A drone's skid, a thin-walled 16 mm plastic laminate tube, is held up against a strut fitting by this removable lower half of a clamp. From the skid's axis, the fitting's flat face lies 0.3 mm above and measures 30 mm across the skid by 25 mm along it, with tapped M3 holes at ±12 and ±9 mm; the strut leans 20°, turning this face with it about the skid's axis, and the ground is 20 mm below that axis. M3 x 8 button head screws go in from underneath at 0.4 N m, the tube must be neither crushed nor free to slide, and grit and knocks are normal. Annual need: 800.

Four screws at 0.4 N m pull with about 670 N each, 2.7 kN together. Spread over the full 25 mm length, that is 2,700 / (16 × 25), about 7 MPa, on the tube, gentle enough for a thin wall.

The cap is half a ring with a 2 mm wall and two flat ears 3 mm thick. It stops 0.3 mm short of the tube's axis, so the two halves can't meet before the tube is tight. An M3 x 8 screw passes the ear and the 0.6 mm gap and still has 4.4 mm of thread.

The heads sit close to the ring, so each gets a 6.2 mm spot face that cuts into the root fillet and lets it bear flat. The lowest point is 10 mm under the axis, halfway to the ground. The section is constant along the skid, which suits milling from 6061-T6 bar.

CAD program (CadQuery, mm):

```python
"""Tee cap. The origin is on the skid's axis, z runs along the skid, and +y points down, away from the fitting."""

import cadquery as cq

M3_CLEAR = 3.2
SPOT_FACE_D = 6.2
SMALL_R = 3.3
SKID_D = 16
SPLIT = 0.3  # each half of a split clamp stops short of the tube's middle by this
TEE_L = 25
TEE_W = 30
TEE_SCREWS = [(x, y) for x in (-12, 12) for y in (-9, 9)]  # from below
CAP_WALL, CAP_EAR_T = 2, 3


def cap_body(d, width, length):
    """Half a ring with two ears, on the +y side of the tube."""
    r, ear = d / 2 + CAP_WALL, SPLIT + CAP_EAR_T
    other_half = (
        cq.Workplane("XY")
        .box(2 * width, width, 2 * length, centered=(True, False, True))
        .translate((0, SPLIT - width, 0))
    )
    return (
        cq.Workplane("XY")
        .cylinder(length, r)
        .union(cq.Workplane("XY").box(width, 2 * ear, length))
        .cut(other_half)
        .edges("|Z")
        .edges(cq.selectors.BoxSelector((-r, ear - 0.1, -1), (r, ear + 0.1, 1)))
        .fillet(SMALL_R)
        .cut(cq.Workplane("XY").cylinder(2 * length, d / 2))
    )


d = SKID_D
width = TEE_W
length = TEE_L
screws = TEE_SCREWS

ear_top = cq.Workplane("XZ", origin=(0, SPLIT + CAP_EAR_T, 0))
holes = ear_top.pushPoints(screws).circle(M3_CLEAR / 2).extrude(2 * CAP_EAR_T)
spot_faces = ear_top.pushPoints(screws).circle(SPOT_FACE_D / 2).extrude(-d)

result = cap_body(d, width, length).cut(holes).cut(spot_faces)
```
